- Closes the rear of a pneumatic lift cylinder and lets the air in.
- Datum: the cover's outer face, centred on the cylinder axis.
- Barrel: 220 mm bore, 232 mm outside, its end 30 mm from the datum.
- Behind: a 220 mm square steel plate with a 110 mm opening. Four M12 tie rods on a 184 mm square pass through the cover into it.
- The retracted piston stops 42 mm from the datum. Its nut, 42 mm over corners, and rod end reach 16 mm further toward the cover.
- Supply valve: G1/2, from below. Pressure-sensing valve: G1/8, at the centre of the outer face.
- Pressure: 8 bar. Dry air.
- 60 a year; every kilogram counts on this arm.

The steel plate backs this cover, so it only has to bridge the 110 mm opening. With 20 mm left across its middle, 8 bar bends it by roughly 8 MPa. Aluminium is ample and saves mass. At 60 a year it is milled from plate, as a casting die would not pay.

The outline is a 220 mm square that bulges to 232 mm, so the barrel's end is supported all round. A 12 mm spigot centres the barrel. Its O-ring groove squeezes a 3 mm ring to 2.45 mm, and a 1 mm chamfer leads it in.

A pocket 56 mm across and 22 mm deep swallows the nut, so the stroke loses nothing to it. Air enters from below through a 16 mm bore and turns into the chamber by a 14 mm hole. A 4 mm hole brings the pressure to the sensing port.

CAD program (CadQuery, mm):

```python
"""Rear cover. z runs from the outer face into the barrel; below is -y."""

import math
import cadquery as cq

Y = (0, 1, 0)
Z = (0, 0, 1)
NZ = (0, 0, -1)
BORE = 220
BARREL_D = 232
COVER_W = 220
COVER_T = 30
SPIGOT = 12
TIE_PITCH = 184
G18 = (9.73, 0.907)
G12 = (20.96, 1.814)


def drilled(at, along, d, depth):
    """Cutter for a blind hole with a drill point."""
    tip = cq.Vector(*at) + cq.Vector(*along) * depth
    return (
        cq.Workplane(cq.Plane(origin=at, normal=along))
        .circle(d / 2)
        .extrude(depth)
        .union(cq.Workplane(obj=cq.Solid.makeCone(d / 2, 0, 0.3 * d, tip, cq.Vector(*along))))
    )


def tapped(at, along, size, depth):
    """Cutter for a blind thread and the drill under it."""
    d, pitch = size
    core = round(d - pitch + 1e-6, 1)
    thread = cq.Workplane(cq.Plane(origin=at, normal=along)).circle(d / 2).extrude(depth)
    return thread.union(drilled(at, along, core, depth + 3 * pitch))


def at_bulge(edge):
    c = edge.Center()
    return abs(math.hypot(c.x, c.y) - BARREL_D / 2) < 0.01 and abs(c.x * c.y) > 1


COVER_GROOVE, PORT_Y, NUT_POCKET = (BORE - 4.9, COVER_T + 4, 4), -80, (56, 22)

# A square that bulges where the barrel passes its sides
cover = (
    cq.Workplane("XY")
    .rect(COVER_W, COVER_W)
    .extrude(COVER_T)
    .edges("|Z")
    .fillet(12)
    .union(cq.Workplane("XY").circle(BARREL_D / 2).extrude(COVER_T))
    .edges("|Z")
    .filter(at_bulge)
    .fillet(40)
)

spigot = (
    cq.Workplane("XY", origin=(0, 0, COVER_T))
    .circle((BORE - 0.1) / 2)
    .extrude(SPIGOT)
    .faces(">Z")
    .edges()
    .chamfer(1)
)
groove = (
    cq.Workplane("XY", origin=(0, 0, COVER_GROOVE[1]))
    .circle(BORE / 2)
    .circle(COVER_GROOVE[0] / 2)
    .extrude(COVER_GROOVE[2])
)
nut_pocket = (
    cq.Workplane("XY", origin=(0, 0, COVER_T + SPIGOT))
    .circle(NUT_POCKET[0] / 2)
    .extrude(-NUT_POCKET[1])
)
tie_rods = (
    cq.Workplane("XY")
    .rarray(TIE_PITCH, TIE_PITCH, 2, 2)
    .circle(13 / 2)
    .extrude(COVER_T)
)

result = (
    cover.union(spigot)
    .cut(groove)
    .cut(nut_pocket)
    .cut(tie_rods)
    .cut(tapped((0, -BARREL_D / 2, COVER_T / 2), Y, G12, 14))
    .cut(drilled((0, -BARREL_D / 2, COVER_T / 2), Y, 16, 44))
    .cut(drilled((0, PORT_Y, COVER_T + SPIGOT), NZ, 14, 27))
    # the pressure-sensing valve's port
    .cut(tapped((0, 0, 0), Z, G18, 9))
    .cut(cq.Workplane("XY").circle(4 / 2).extrude(COVER_T + SPIGOT - NUT_POCKET[1]))
)
```
